This is the shell of a robot arm's strongest joints. Datum: where barrel axis z and port axis x cross.
- A gear and motor stack, Ø80 and 38 mm long, enters from the output end at z = -62. Eight M3 screws on Ø74 hold it, the first 22.5° from the port. Its Ø66 motor goes on to z = 25.5.
- A Ø58 circuit board sits at z = 46.5.
- A Ø90 cap closes the rear on a plane through z = 38 that rises 12° toward the port. Three M2.5 screws stand 40.5 mm from the axis, at 75°, 180° and 285° from the port.
- At x = 57 the port takes the next link's Ø80 spigot, 8 mm deep. Twelve radial M3 screws lie 4 mm inside, the first toward -z; a Ø3 key is 15° from it toward +y. A rubber band, 8 mm wide and 85 mm in bore when free, covers them on a Ø86 seat.
- Wires pass from board to port.
- Peak torque: 56 Nm.
- 40 a year; no budget for dies.

Two crossing hollows with a ledge between them are awkward to mill from solid, and 40 a year don't pay for a die. I cast the T in A356 in sand round a core, with walls of 3.5 mm behind the ledge and just over 6 mm round gear and port, and machine only the three ends.

The gear seat is bored to Ø80 for 38 mm, which leaves 5 mm of wall in the Ø90 barrel. It ends on an 8 mm thick ledge, tapped right through for the eight M3 screws. At 56 Nm each carries 56 / 0.037 / 8 = 189 N. The ledge's Ø67 bore passes the motor with 0.5 mm a side.

The port is bored for the spigot and milled down to Ø86 under the band, so 3 mm of wall takes the countersunk screws. Torque that twists the port puts 56 / 0.040 / 12 = 117 N on each. This joint's own torque bends the port instead, and the screws farthest from the bending axis then carry up to twice that, 233 N. A slot open to the mouth receives the key. Three thickened bosses on the inner wall take the cap screws. A 3 mm fillet eases the crotch between barrel and port.

The model, in CadQuery:

```python
"""Large housing."""

import math
import cadquery as cq

BAND_WALL = 2
SEAM_WALL = 3
SINK = 0.2
KEY_D = 3
WALL, CROTCH, CORE_ROUND = 3.5, 3, 2.5  # cast housings
CAP_SCREWS, CAP_INSET, CAP_BOSS = (75, 180, 285), 4.5, 7
PLAY = 0.04
PLATE = 3
CUP_FLANGE = 2.5
LEDGE = 8

# The origin is where barrel and port cross; +z points to the cap, +x along the port.
d = 90              # barrel
front = -62         # z of the barrel's output end
port = 57           # x of the port's end
rim = 38            # z of the slanted rim on the axis
slant = math.radians(12)
top = 55            # z of the cap's top
band = 8            # width of a seam
seam = (3, 12)      # radial screws: thread, count
gear = (80, 32.5, 74)   # outside, length, ring bolt circle
gear_screws = (3, 8)    # thread, count
motor = 60          # stator outside

band_seat = d - 2 * BAND_WALL
spigot = band_seat - 2 * SEAM_WALL
ledge = front + gear[1] + PLATE + CUP_FLANGE
shelf = ledge + LEDGE
cup_d = motor + 6

PITCH = {2: 0.4, 2.5: 0.45, 3: 0.5, 4: 0.7, 5: 0.8, 6: 1, 8: 1.25, 10: 1.5}
CLEAR = {2: 2.4, 2.5: 2.9, 3: 3.4, 4: 4.5, 5: 5.5, 6: 6.6, 8: 9, 10: 11}
SUNK_HEAD = {2.5: 5.6, 3: 6.72, 4: 8.96, 5: 11.2, 6: 13.44, 8: 17.92}  # ISO 10642


def turn(section):
    """Revolves the half section (r, z) about the z axis."""
    return cq.Workplane("XZ").polyline(section).close().revolve(360, (0, 0, 0), (0, 1, 0))


def tapped(m, depth, through=False):
    """depth is the thread's; tap and drill run on past a through hole."""
    pitch = PITCH[m]
    depth += 2 * pitch * through
    r = round(20 * (m - pitch) + 0.01) / 40
    end = round(depth + 1.6 * pitch, 1)
    return turn([(0, 0), (m / 2, 0), (m / 2, depth), (r, depth), (r, end), (0, end + 0.6 * r)])


def clear(m, depth, sunk):
    """A through hole for an M m screw; sunk: how far a countersunk head lies below the face."""
    r, sink, end = CLEAR[m] / 2, SUNK_HEAD[m] / 2 + sunk, depth + 0.5
    return turn([(0, -1), (sink + 1, -1), (r, sink - r), (r, end), (0, end + 0.6 * r)])


def cap_screw_places():
    places = []
    for a in CAP_SCREWS:
        x = (d / 2 - CAP_INSET) * math.cos(math.radians(a))
        y = (d / 2 - CAP_INSET) * math.sin(math.radians(a))
        places.append((x, y, rim + x * math.tan(slant)))
    return places


def housing_skin():
    """Barrel and port, blended in the crotch"""
    # the barrel's seam line faces away from the port
    barrel = (
        cq.Workplane("XY", origin=(0, 0, front))
        .circle(d / 2)
        .extrude(top + 20 - front)
        .rotate((0, 0, 0), (0, 0, 1), 180)
    )
    rim_plane = cq.Plane(
        origin=(0, 0, rim),
        xDir=(math.cos(slant), 0, math.sin(slant)),
        normal=(-math.sin(slant), 0, math.cos(slant)),
    )
    above = cq.Workplane(rim_plane).rect(300, 300).extrude(100)
    return (
        barrel.union(cq.Workplane("YZ").circle((d - 1.5) / 2).extrude(port))
        .edges()
        .filter(lambda e: e.geomType() == "BSPLINE")
        .fillet(CROTCH)
        .cut(above)
    )


def housing_room(past=1):
    """The cored hollow"""
    gear_r, neck, room = gear[0] / 2 - 1.5, cup_d / 2 - 1, d / 2 - WALL

    below = (
        cq.Workplane("XZ")
        .moveTo(0, front)
        .lineTo(d / 2 + 0.5, front)
        .lineTo(d / 2 + 0.5, shelf - 3)
        .tangentArcPoint((-3, 3))
        .lineTo(0, shelf)
        .close()
        .revolve(360, (0, 0, 0), (0, 1, 0))
    )
    port_room = (
        cq.Workplane("YZ", origin=(spigot / 4, 0, 0))
        .circle((spigot - 4) / 2)
        .extrude(port + past - spigot / 4)
        .cut(below)
        .edges()
        .filter(lambda e: e.geomType() == "BSPLINE")
        .fillet(CORE_ROUND)
    )

    hollow = (
        cq.Workplane("XZ")
        .moveTo(0, front - past)
        .lineTo(gear_r, front - past)
        .lineTo(gear_r, ledge - 3)
        .tangentArcPoint((-1.5, 1.5))
        .lineTo(neck, ledge - 1.5)
        .lineTo(neck, shelf)
        .lineTo(room - 3, shelf)
        .tangentArcPoint((3, 3))
        .lineTo(room, top + past)
        .lineTo(0, top + past)
        .close()
        .revolve(360, (0, 0, 0), (0, 1, 0))
    )
    r = CAP_BOSS / 2
    boss = (
        cq.Workplane("XZ")
        .moveTo(0, -15)
        .lineTo(r - 3, -15)
        .tangentArcPoint((3, 3))
        .lineTo(r, 5)
        .lineTo(0, 5)
        .close()
        .revolve(360, (0, 0, 0), (0, 1, 0))
    )
    for place in cap_screw_places():
        hollow = hollow.cut(boss.translate(place))
    return hollow.union(port_room)


body = housing_skin().cut(housing_room())

# Seat of the gear and neck of the motor's cup
gear_r, neck = gear[0] / 2, cup_d / 2 + 0.5
body = body.cut(
    turn([
        (0, front), (gear_r + 0.4, front), (gear_r, front + 0.4), (gear_r, ledge),
        (neck, ledge), (neck, shelf + 1), (0, shelf + 1),
    ])
)

# Bore, shoulder, band seat and key slot of a female seam.
r = spigot / 2
seam_bore = (
    cq.Workplane("XY")
    .polyline([
        (port - band, 0), (port - band, r), (port - 0.3, r),
        (port, r + 0.3), (port + 1, r + 0.3), (port + 1, 0),
    ])
    .close()
    .revolve(360, (0, 0, 0), (1, 0, 0))
)
seat = (
    cq.Workplane("YZ", origin=(port - band, 0, 0))
    .circle((d + 4) / 2)
    .circle(band_seat / 2)
    .extrude(band + 1)
)
deep = (band + KEY_D) / 2 + 0.5
key_slot = (
    cq.Workplane(cq.Plane(origin=(port, 0, 0), xDir=(0, 0, -1), normal=(1, 0, 0)))
    .transformed(rotate=(0, 0, 180 / seam[1]), offset=(0, 0, -deep))
    .center((spigot + band_seat) / 4, 0)
    .rect((band_seat - spigot) / 2 + 3, KEY_D + PLAY)
    .extrude(deep + 1)
)
body = body.cut(seam_bore).cut(seat).cut(key_slot)

# Gear screws, cap screws, seam screws.
m, count = gear_screws
gear_bore = tapped(m, LEDGE, through=True).val()
body = body.cut(
    cq.Workplane("XY", origin=(0, 0, ledge))
    .polarArray(gear[2] / 2, 180 / count, 360, count)
    .eachpoint(lambda loc: gear_bore.moved(loc), True)
)

cap_bore = tapped(2.5, 8).rotate((0, 0, 0), (1, 0, 0), 180)
for x, y, z in cap_screw_places():
    body = body.cut(cap_bore.translate((x, y, z + 0.5)))

m, count = seam
seam_screw = (
    clear(m, SEAM_WALL + 0.5, SINK)
    .rotate((0, 0, 0), (1, 0, 0), 180)
    .translate((port - band / 2, 0, band_seat / 2))
)
for k in range(count):
    body = body.cut(seam_screw.rotate((0, 0, 0), (1, 0, 0), 360 * k / count))

result = body
```
